At each end of a conveyor a sheet guard stands across the path of turning pallets. This piece ties the guard to the conveyor's side and closes the gap that fingers could enter.

Datum: the guard's inner face, measuring back along the conveyor.
- The guard is 1.5 mm stainless sheet, flat for 66 above and below the conveyor's middle line. The piece is joined to its inner face.
- The conveyor's end plate begins at 120 or 121. It is 120 high, with M4 threads at 129, 50 above and below the middle line.
- Pallets pass 17 inside the plate's outer face. As they turn, they stay 25 short of the guard's inner face.
- A person may push the guard sideways, with 50 N on this piece.
- Flux and solder spatter; wiped with solvent.
- 180 a year.

An L-shaped sheet does both jobs. Its long leg lies on the end plate, and its short leg turns in behind the guard, where spot welds hold it. I use 1.5 mm 304: it matches the guard for welding and needs no paint that solvent would lift.

The long leg is 138 mm, so it overlaps the plate by 17 mm and ends 9 mm past the screws' centres. The height is 126 mm, a little more than the plate and inside the guard's flat part. The short leg reaches 16 mm inward, short of the pallets. A 50 N push bends it about 4 mm further in, past their 17 mm, but they turn 25 mm short of the guard and so still miss it.

Pushed toward the plate with 50 N, the sheet bends at the plate's edge: 50 x 121 = 6,050 N mm on 126 x 1.5² / 6 = 47 mm³. That gives 128 MPa. Pushed away from the plate, it bends at the screws, where two 4.5 mm holes leave 117 mm of its height: 50 x 129 = 6,450 N mm on 117 x 1.5² / 6 = 44 mm³. That gives 147 MPa. Both are under the 205 MPa at which 304 yields.

One laser cut and one fold make it.

The model, in build123d:

```python
"""Short side sheet."""

import math
from build123d import *

CLEAR = {3: 3.4, 4: 4.5, 5: 5.5, 6: 6.6, 8: 9, 10: 11}  # clearance holes, ISO 273
SHEET = 1.5  # folded panels, doors and guards; the inside radius is the same
SHEET_SHORT = 138
SHEET_ROWS = (-50, 50)
CUT = Mode.SUBTRACT


def plane(axis, level):
    """The sketch plane square to an axis. Its points are (y, z) on x, (x, z) on y and (x, y) on z."""
    return {"x": Plane.YZ.offset(level), "y": Plane.XZ.offset(-level), "z": Plane.XY.offset(level)}[axis]


def outline(points, radius=0.0):
    """A sketch of a polygon. A point's third number rounds that corner; radius rounds the others."""
    corners = []
    for k, point in enumerate(points):
        here, r = Vector(point[:2]), point[2] if len(point) > 2 else radius
        back, on = ((Vector(points[i][:2]) - here).normalized() for i in (k - 1, (k + 1) % len(points)))
        if r:
            half = math.radians(back.get_angle(on)) / 2
            run = r / math.tan(half)
            corners.append((here + back * run, here + (back + on).normalized() * (r / math.sin(half) - r), here + on * run))
        else:
            corners.append((here,))
    edges = []
    for last, corner in zip(corners[-1:] + corners, corners):
        if (last[-1] - corner[0]).length > 1e-6:
            edges.append(Edge.make_line(last[-1], corner[0]))
        if len(corner) == 3:
            edges.append(Edge.make_three_point_arc(*corner))
    return Face(Wire(edges))


def pad(sketch, axis, a, b, at=((0, 0),), mode=Mode.ADD):
    """Extrudes a sketch from a to b along an axis, once at each point."""
    way = {"x": (1, 0, 0), "y": (0, 1, 0), "z": (0, 0, 1)}[axis]
    faces = [plane(axis, min(a, b)) * Pos(*p) * face for p in at for face in sketch.faces()]
    extrude(faces, abs(b - a), dir=way, mode=mode)


def boss(d, axis, a, b, at=((0, 0),), mode=Mode.ADD):
    pad(Face(Wire.make_circle(d / 2)), axis, a, b, at, mode)


def holes(d, axis, a, b, at=((0, 0),)):
    boss(d, axis, a, b, at, CUT)


def bent(path, t=SHEET):
    """The section of a folded sheet: path is one of its faces, the metal lies to the left, the inside radius is t."""
    points = [Vector(p) for p in path]
    ways = [(b - a).normalized() for a, b in zip(points, points[1:])]
    near, far = [], []
    for point, before, after in zip(points, ways[:1] + ways, ways + ways[-1:]):
        left = Vector(-before.Y - after.Y, before.X + after.X) / (1 + before.dot(after))
        turn = before.cross(after).Z
        radii = (0, 0) if abs(turn) < 1e-6 else (2 * t, t) if turn > 0 else (t, 2 * t)
        near.append((point.X, point.Y, radii[0]))
        far.append((point.X + t * left.X, point.Y + t * left.Y, radii[1]))
    return outline(near + far[::-1])


PIECES = {}
INOX = "stainless steel 304"


def listed(name, **entry):
    PIECES[name] = entry
    return lambda function: function


def made(name, material, finish, **more):
    return listed(name, folder=name.lower().replace(" ", "_"), material=material, finish=finish, **more)


def side_sheet(length):
    pad(bent([(0, 16), (0, -SHEET), (length, -SHEET)]), "z", -63, 63)
    holes(CLEAR[4], "y", -SHEET, 0, [(length - 9, z) for z in SHEET_ROWS])


@made("Short side sheet", INOX, "stainless steel")
def make_short_side_sheet():
    with BuildPart() as p:
        side_sheet(SHEET_SHORT)
    return p.part


result = make_short_side_sheet()
```
